The spar is the bone of a robot's forearm, from the elbow's motor to the block that carries the wrist. From the elbow's axis, with x along it and y to the rear: the motor's foot is a face 31 mm down with M4 threads at x -1.5 and 14.5, y 13 to either side; the block is 38 mm wide, reaches back to y 30, where its corners are rounded to 9 mm, and lies from 86 to 100 mm down, with two M5 threads in its rear, at x 5.5 to either side, and an M4 thread at y 16 and a 4 mm dowel hole at y 8 in each side, all 93 mm down. A converter, 46 x 73 x 22 mm, hangs behind, centred 63 mm down, with screws 17 mm above and below and a plug through its middle; a 4 mm cable passes the foot at x -8, y 24.5, in a bush that takes an 8 mm hole, and cover and cable need the space before y 0 below 40 mm. Peaks are 54 N m in bending and 22 N m in twist; 60 a year.

A closed box would be stiffest, but the cable and the converter's plug have to get inside. So the spar is a channel, open to the front: a 6 mm web behind and 3 mm sides that stop at y 3, under an 8 mm flange for the motor's foot.

Beside the 20 mm window for the plug, the section modulus is about 1,450 mm³, so 54 N m gives 37 MPa. Twist is the weak side of an open section: 22 N m turns it by about 0.6 degrees.

The wrist's block fits between the sides and is screwed from three faces. Two dowels, reamed together with it, fix its place. They can press the thin sides with about 100 MPa in both directions, which is why I choose 7075. The inner corners have an 8.5 mm radius for a stout cutter. The web is thick enough to take the converter's M4 threads.

CAD program (build123d, mm):

```python
"""Forearm spar."""

import math
from typing import NamedTuple
from build123d import *

FOREARM_TWIST = 100  # below the elbow
PITCH = {2: 0.4, 2.5: 0.45, 3: 0.5, 4: 0.7, 5: 0.8, 6: 1, 8: 1.25}
CLEARANCE = {2: 2.2, 2.2: 2.6, 2.5: 2.7, 2.9: 3.4, 3: 3.2, 3.5: 3.9, 4: 4.3, 5: 5.3, 6: 6.4, 8: 8.4}
COUNTERBORE = {2: 4.2, 2.2: 4.8, 2.5: 5, 2.9: 6.2, 3: 6.2, 4: 8, 5: 9.5, 6: 11}
SLIP = 0.04
BALL_BEARINGS = {6801: (12, 21, 5), 6802: (15, 24, 5), 6804: (20, 32, 7), 6805: (25, 37, 7)}
FAR = 400  # a cut that runs right through
X, Y, Z = Vector(1, 0, 0), Vector(0, 1, 0), Vector(0, 0, 1)
HERE = Location()


def facing(origin, way):
    """A spot: a place whose z points along way. A screw's head lies on its +z side."""
    return Plane(origin, z_dir=way).location


def grid(xs, ys, zs, way):
    return [facing((x, y, z), way) for x in xs for y in ys for z in zs]


def both(size):
    return (-size, size)


def moved(place, spots):
    return [place * spot for spot in spots]


def post(d, z0, z1, spot=HERE):
    return spot * Solid.make_cylinder(d / 2, abs(z1 - z0), Plane.XY.offset(min(z0, z1)))


def posts(spots, d, z0, z1):
    return [post(d, z0, z1, spot) for spot in spots]


def block(xs, ys, zs):
    return Solid.make_box(*(abs(b - a) for a, b in (xs, ys, zs)), Plane((min(xs), min(ys), min(zs))))


def outline(corners, plane=Plane.XY):
    """A flat face through corners (u, v) or (u, v, radius)."""
    face = Face(Wire.make_polygon([(u, v, 0) for u, v, *_ in corners]))
    for u, v, *radius in corners:
        if radius and radius[0]:
            face = face.fillet_2d(radius[0], [min(face.vertices(), key=lambda p: math.hypot(p.X - u, p.Y - v))])
    return face.moved(plane.location)


def oblong(us, vs, radius=0, plane=Plane.XY):
    return outline([(us[0], vs[0], radius), (us[1], vs[0], radius), (us[1], vs[1], radius), (us[0], vs[1], radius)], plane)


def prism(corners, axis, span):
    """An outline drawn along "x" (corners are y, z), "y" (x, z) or "z" (x, y)."""
    plane, way = {"x": (Plane.YZ, X), "y": (Plane.XZ, Y), "z": (Plane.XY, Z)}[axis]
    return Solid.extrude(outline(corners, plane).translate(way * span[0]), way * (span[1] - span[0]))


def slab(us, vs, radius, axis, span):
    return prism([(us[0], vs[0], radius), (us[1], vs[0], radius), (us[1], vs[1], radius), (us[0], vs[1], radius)], axis, span)


def cut(*tools):
    add(list(tools), mode=Mode.SUBTRACT)


def drill(spots, d, depth):
    cut(*posts(spots, d, -depth, 0))


def tap(spots, size, depth, through=False):
    """Tapped holes under the spots; a blind one is drilled two pitches deeper."""
    cut(*posts(spots, size, -depth, 0.5))
    if not through:
        cut(*posts(spots, round(size - PITCH[size], 1), -depth - 2 * PITCH[size], 0))


def clear(spots, size, grip, sunk=0, series=CLEARANCE):
    """Clearance holes over the spots, through grip; above it a counterbore of depth sunk takes the head."""
    cut(*posts(spots, series[size], -0.5, grip + 0.5))
    if sunk:
        cut(*posts(spots, COUNTERBORE[size], grip, grip + sunk))


class Unit(NamedTuple):
    """One size of joint unit. The link on its hub begins at z = 0, its body lies toward +z, and its foot toward +y."""

    size: int
    barrel: float
    length: float
    ratio: int
    rated: float
    peak: float
    motor_torque: float
    cross_roller: tuple  # bore, outside, width
    roller_z: float
    hub_d: float
    hub_screws: tuple  # thread, count, circle, length, grip of the next link
    tube: tuple  # outside, bore
    pitch_d: float
    boss: tuple  # the flexspline's: diameter, length
    cup_room: float
    spline: tuple  # z of the circular spline's faces
    tie: tuple  # thread, count, circle, front length, rear length
    web: float
    stator: tuple  # outside, bore, stack, end winding
    rotor_bore: float
    bearing: int
    brake: tuple  # diameter, torque
    board: tuple  # diameter, hole, screw circle
    notch: tuple  # width, radius of its inner end
    foot: tuple  # height, width, thread, holes across, holes along
    side_screw: int
    dowel: tuple  # diameter, length, depth in the housing, turn
    grams: dict
    longer: float = 0  # than the usual unit of its size, whose gear and rear end it shares

    @property
    def name(self):
        return f"{self.size} long" if self.longer else f"{self.size}"

    @property
    def retainer(self):
        """Its thickness: the tie screws' heads stay 0.5 clear of the next link."""
        return self.roller_z - self.tie[0] - 0.5

    @property
    def notch_z(self):
        return (self.housing_end + self.cap_z) / 2

    @property
    def span(self):
        """Between the cheeks of a fork."""
        return self.length + 0.5

    @property
    def stack_z(self):
        return self.spline[1] + self.web + 0.5 + self.stator[3]

    @property
    def shield_z(self):
        return self.stack_z + self.stator[2] + self.stator[3] + 0.5

    @property
    def housing_end(self):
        return self.shield_z + SPIGOT

    @property
    def shield_end(self):
        return self.shield_z + BALL_BEARINGS[self.bearing][2]

    @property
    def cap_z(self):
        return self.shield_end + BRAKE_FLANGE

    @property
    def rear_d(self):
        """Shield, brake and cap pass freely through a carrier."""
        return self.barrel - 0.2

    @property
    def brake_pilot(self):
        return BALL_BEARINGS[self.bearing][1] + 3

    @property
    def cup_pilot(self):
        return self.tube[0] + 2

    @property
    def side_z(self):
        """The radial holes in the web."""
        return self.spline[1] + (self.web + SPLINE_PILOT) / 2

    @property
    def ring_z(self):
        return self.length - 10.5

    @property
    def board_z(self):
        return self.length - CAP_FLOOR - PAD

    @property
    def rear_seat(self):
        return self.housing_end + self.tie[4] - max(round(1.6 * self.tie[0]), 4)


SPIGOT = 1.5
SPLINE_PILOT = 1
BRAKE_FLANGE = 2
CAP_FLOOR = 3
PAD = 0.5
U17 = Unit(17, 54, 93.5, 120, 24, 54, 0.34, (25, 41, 8), 5, 31, (4, 4, 18.5, 25, 5), (10, 8), 43.2, (29, 9), 45, (32, 38.5), (2.5, 6, 49.5, 40, 25), 6,
           (45, 31, 14, 3.5), 22, 6802, (37, 0.4), (40, 11, 33), (4.5, 18.7), (31, 36, 4, 13, (45.5, 61.5)), 3, (4, 10, 5, 45),
           {"roller": (28, 22), "gear": (40, 25, 38), "motor": (85, 35), "brake": (75, 10), "shims": (0.3, 0.5)})


def foot_spots(u):
    return grid(both(u.foot[3]), [u.foot[0]], u.foot[4], Y)


def lug_spots(half):
    return grid(both(half), [0], [0], Z)


def in_hinge(u, foot):
    """The frame of a unit that lies along x as a hinge's barrel, with its foot toward foot."""
    return Plane((-u.span / 2, 0, 0), x_dir=foot.cross(X), z_dir=X).location


ELBOW_UNIT_AT = in_hinge(U17, -Z)
SPAR_HALF, SPAR_FRONT, SPAR_WEB, SPAR_FLANGE = 19, -17, (30, 36), (-U17.foot[0] - 8, -U17.foot[0])  # a channel
SPAR_SIDE, SPAR_CORNER, SPAR_WINDOW = (3, 3), 8.5, 20  # thickness and front edge of its sides; the wrist's plug passes through the window
SPAR_BLOCK = (-FOREARM_TWIST, -FOREARM_TWIST + 14)
SPAR_SPOTS = grid(both(5.5), [SPAR_WEB[0]], [sum(SPAR_BLOCK) / 2], Y)
SPAR_DOWELS, SPAR_SIDE_SPOTS = ([facing((side * SPAR_HALF, y, sum(SPAR_BLOCK) / 2), X * side) for side in (-1, 1)] for y in (8, 16))
SPAR_DOWEL = (4, 10, 6)  # diameter, length, depth in the block
SPAR_LEAD = (-8, 24.5, 8)
CONVERTER_SCREWS = 17
CONVERTER_AT = Plane((0, SPAR_WEB[1], -63), x_dir=Z, z_dir=Y).location

(y0, y1), (z0, z1), (side, front) = SPAR_WEB, SPAR_FLANGE, SPAR_SIDE
with BuildPart() as spar:
    extrude(oblong(both(SPAR_HALF + side), (SPAR_FRONT, y1), 2, Plane.XY.offset(z1)), z1 - SPAR_BLOCK[0], dir=-Z)
    cut(block(both(FAR), (-FAR, front), (-FAR, z0)))
    cut(slab(both(SPAR_HALF + SLIP / 2), (-FAR, y0), SPAR_CORNER, "z", (-FAR, z0)))
    clear(moved(ELBOW_UNIT_AT, foot_spots(U17)), 4, z1 - z0)
    drill([Pos(*SPAR_LEAD[:2], z1)], SPAR_LEAD[2], z1 - z0)
    drill([CONVERTER_AT], SPAR_WINDOW, y1 - y0)
    clear(SPAR_SPOTS, 5, y1 - y0)
    clear(SPAR_SIDE_SPOTS, 4, side)
    cut(*posts(SPAR_DOWELS, SPAR_DOWEL[0], 0, side))
    tap(moved(CONVERTER_AT, lug_spots(CONVERTER_SCREWS)), 4, y1 - y0, through=True)

result = spar.part
```
